The arm root joins a folding rotor arm to the drone's body. Datum: on the arm's axis, 180 mm from the body's centre; x outward, z up.

Inboard it sits between plates at z = ±29, held by M4 through bolts at x = -60 and -20, y = ±34. A rubber seal fits round a 50 mm diameter from x = -7 to 12. Outboard, a hinge socket starts at x = 117: mouth 40.2 mm, 39 mm deep, narrowing 0.7 degrees per side, with two 4.1 mm rivet holes at x = 130, at 150 and 330 degrees from +y. Two 4.5 mm leads and a 3 mm one run inside, with slack coiled at 15 mm radius.

When the next arm is folded, the edge of its 2 mm cover plate arrives at x = 97, moving toward -x and -y. It must stop at y = 56.4, with its underside at z = -31.9.

The rotor lifts 143 N at x = 528. Make 8,000 a year, for outdoor use.

The lift stresses this part most where the hinge socket begins, with 143 N x 411 mm = 59 N m. A round tube suits that and leaves room for the leads. In PA6-GF30 the 40 mm spigot with its 2.4 mm wall sees about 23 MPa. At 8,000 a year, injection moulding makes tube, bosses and rest in one piece.

The body is 50 mm in diameter under the seal and tapers to 46 mm. The bore narrows outward, so one core can draw out of the inner end. The spigot is 38 mm long and drafted to match its socket, where it is bonded and riveted.

Four bosses fill the 58 mm between the plates, so the bolts clamp solid plastic. Cross walls tie them to the tube, and side webs keep them upright under thrust.

An L-shaped rib at x = 97 catches the folded arm. Its upright face is the stop, its shelf lies 0.3 mm below the plate, and a sloping lip leads the plate in.

The part in build123d (millimetres):

```python
"""Arm root."""

import math
from build123d import *

MOTOR_R = 708                      # centre to each rotor shaft
DRAFT = 0.7
M4_CLEAR = 4.5
PLATE_GAP = 58
BODY_CORNER = 180
ROOT_IN, ROOT_STRAIGHT, ROOT_OUT, SPIGOT_L = -72, 10, 117, 38
ROOT_D, ROOT_NECK_D, ROOT_WALL = 50, 46, 2.4
ROOT_BOLTS_X, ROOT_BOLT_Y, ROOT_BOSS_D = (-60, -20), 34, 11
ROOT_WEB_HALF = 20                 # side webs between the bosses
REST_X, REST_T, REST_SHELF, REST_LEAD, REST_DEPTH = 97, 3.6, 8, (12, 5), 8  # the L that takes the next arm's pod when it is folded
FOLD_R, PIVOT_Y, FOLD_ANGLE = 370, -34, 140
TUBE_D = 40
SLEEVE_D = 47.6
INNER_RIVET_X = -60
RIVET_ANGLES = (150, 330)
RIVET_HOLE = 4.1
POD_BOTTOM = -29
COVER_T = 2
POD_GASKET_FITTED = 0.85
COVER_Z = POD_BOTTOM - POD_GASKET_FITTED - COVER_T
GUARD_R = 70
GUARD_W = 13
CUT = Mode.SUBTRACT


def sin(angle):
    return math.sin(math.radians(angle))


def cos(angle):
    return math.cos(math.radians(angle))


def tan(angle):
    return math.tan(math.radians(angle))


def folded(x, y):
    """A point of a folded arm, from its butting faces, seen on the next arm's root."""
    y -= PIVOT_Y
    return -(PIVOT_Y - x * sin(FOLD_ANGLE) + y * cos(FOLD_ANGLE)) - BODY_CORNER, FOLD_R + x * cos(FOLD_ANGLE) + y * sin(FOLD_ANGLE)


def outline(points, plane=Plane.XY):
    """A closed sketch; a corner's third number is its radius."""
    with BuildSketch(plane) as sketch:
        Polygon(*[p[:2] for p in points], align=None)
        for x, y, radius in [p for p in points if len(p) == 3]:
            fillet(sketch.vertices().sort_by_distance((x, y, 0))[0], radius)
    return sketch.sketch


def rod(d, start, end, end_d=None, mode=Mode.ADD):
    """A round boss or hole between two points, tapered if end_d is given."""
    way = Vector(end) - Vector(start)
    plane = Plane(start, z_dir=way)
    add(Solid.make_cone(d / 2, end_d / 2, way.length, plane) if end_d else Solid.make_cylinder(d / 2, way.length, plane), mode=mode)


def flat_rib(points, x, thickness):
    """A rib across x with a (y, z) outline, that thins downward from z = 0."""
    low = min(z for _, z in points)
    half = (thickness / 2, thickness / 2 + low * tan(DRAFT))
    with BuildPart(mode=Mode.PRIVATE) as rib:
        extrude(outline(points, Plane.YZ.offset(x)), thickness, both=True)
        extrude(outline([(x - half[0], 0), (x - half[1], low), (x + half[1], low), (x + half[0], 0)], Plane.XZ), 200, both=True, mode=Mode.INTERSECT)
    return rib.part


def spigot_r(depth):
    return TUBE_D / 2 - depth * tan(DRAFT)


ROOT_BORE = [(ROOT_IN, ROOT_D / 2 - ROOT_WALL + 0.5), (ROOT_STRAIGHT, ROOT_D / 2 - ROOT_WALL - 0.4), (ROOT_OUT - 6, ROOT_NECK_D / 2 - ROOT_WALL),
             (ROOT_OUT - 1, spigot_r(0) - ROOT_WALL), (ROOT_OUT + SPIGOT_L, spigot_r(SPIGOT_L) - ROOT_WALL)]
ROOT_RIVET_X = FOLD_R + INNER_RIVET_X - BODY_CORNER
RIVET_WAYS = [Vector(0, cos(angle), sin(angle)) for angle in RIVET_ANGLES]
FOLDED_POD = folded(MOTOR_R - FOLD_R, 0)
REST_Y, REST_Z = FOLDED_POD[1] - GUARD_R - GUARD_W / 2, COVER_Z - 0.3
REST_TIP = (REST_Y + REST_SHELF + REST_LEAD[0], REST_Z - REST_LEAD[1])
REST_TOP = [(ROOT_NECK_D / 2 - 1, 0), (ROOT_NECK_D / 2 + 2, 0), (REST_Y - 0.2, REST_Z + REST_DEPTH), (REST_Y, REST_Z), (REST_Y + REST_SHELF, REST_Z), REST_TIP]


def rivet_holes(x):
    for way in RIVET_WAYS:
        rod(RIVET_HOLE, (x, 0, 0), Vector(x, 0, 0) + way * (SLEEVE_D / 2 + 1), mode=CUT)


drilled = True

end, half = ROOT_OUT + SPIGOT_L, PLATE_GAP / 2
lean = half * tan(DRAFT)
with BuildPart() as root:
    revolve(outline([(ROOT_IN, 0), (ROOT_IN, ROOT_D / 2), (ROOT_STRAIGHT, ROOT_D / 2), (ROOT_OUT, ROOT_NECK_D / 2), (ROOT_OUT, spigot_r(0)),
                     (end - 1, spigot_r(SPIGOT_L - 1)), (end, spigot_r(SPIGOT_L) - 0.6), (end, 0)]), Axis.X)
    for x in ROOT_BOLTS_X:  # cross walls and bosses that bear on the plates
        with BuildSketch():
            with Locations((x, 0)):
                Rectangle(ROOT_WALL, 2 * ROOT_BOLT_Y)
        extrude(amount=half, both=True, taper=DRAFT)
        for y in (-ROOT_BOLT_Y, ROOT_BOLT_Y):
            for z in (-half, half):
                rod(ROOT_BOSS_D, (x, y, 0), (x, y, z), ROOT_BOSS_D - 2 * lean)
    for y in (-ROOT_BOLT_Y, ROOT_BOLT_Y):  # webs that keep the bosses upright under thrust
        with BuildSketch():
            with Locations((sum(ROOT_BOLTS_X) / 2, y)):
                Rectangle(ROOT_BOLTS_X[1] - ROOT_BOLTS_X[0], ROOT_WALL + 0.4)
        extrude(amount=ROOT_WEB_HALF, both=True, taper=DRAFT)
        for x in ROOT_BOLTS_X:
            for z in (-half, half):
                rod(M4_CLEAR - 0.2, (x, y, 0), (x, y, z), M4_CLEAR - 0.2 + 2 * lean, CUT)
    add(flat_rib([*REST_TOP, (REST_TIP[0] - 0.2, REST_Z - REST_DEPTH), (REST_Y - REST_DEPTH, REST_Z - REST_DEPTH), (6, 1 - ROOT_NECK_D / 2), (6, 0)], REST_X, REST_T))
    revolve(outline([(ROOT_IN, 0), *ROOT_BORE, (end, 0)]), Axis.X, mode=CUT)
    if drilled:
        rivet_holes(ROOT_RIVET_X)

result = root.part
```
